Two 2 mm side plates form the frame of a robot's head, with their inner faces 54 mm apart, and four crosspieces have to hold them parallel. Each plate has one 3.4 mm hole per crosspiece, for an M3 x 6 button screw. From the middle of the crosspiece, a circuit board lies on two of them with M2.5 screws 20 mm to each side, driven from above. The head's front shell, its rear cover and a cable clip each fix to one of them, from the front or the rear, with M3 screws 10 mm to the side. Loads are a few newtons from shells and cables. That makes 200 crosspieces a year.

The four places ask for different holes, but none of them clash, so one bar with all of them serves everywhere and can't be mixed up.

It is 8 mm square bar of aluminium 6061-T6, sawn to 54 mm; the sawn ends set the distance between the plates. Then it is drilled and tapped in a jig, tumbled and anodised. Square stock gives flat seats on all sides without milling.

Each end has an M3 thread, 5 mm deep. The screw reaches 4 mm in behind the plate, and a deeper hole would break into the board's M2.5 hole, which begins only 0.75 mm further on. The M2.5 holes go through vertically at ±20 mm and the M3 holes horizontally at ±10 mm. Through holes are simple to tap, and let the bar be fitted either way round.

CAD program (CadQuery, mm):

```python
"""Frame bar."""

import cadquery as cq

BAR_TAP = 5
PLATE_X = 27
BAR = 8
BAR_BOARD_X, BAR_SKULL_X = 20, 10
SIDES = (1, -1)  # the robot's left and right

bar = (
    cq.Workplane("XY")
    .box(2 * PLATE_X, BAR, BAR)
    .faces(">X").workplane(origin=(0, 0, 0)).hole(3, BAR_TAP)
    .faces("<X").workplane(origin=(0, 0, 0)).hole(3, BAR_TAP)
    .faces(">Z").workplane(origin=(0, 0, 0))
    .pushPoints([(side * BAR_BOARD_X, 0) for side in SIDES])
    .hole(2.5)
    .faces("<Y").workplane(origin=(0, 0, 0))
    .pushPoints([(side * BAR_SKULL_X, 0) for side in SIDES])
    .hole(3)
)

result = bar
```
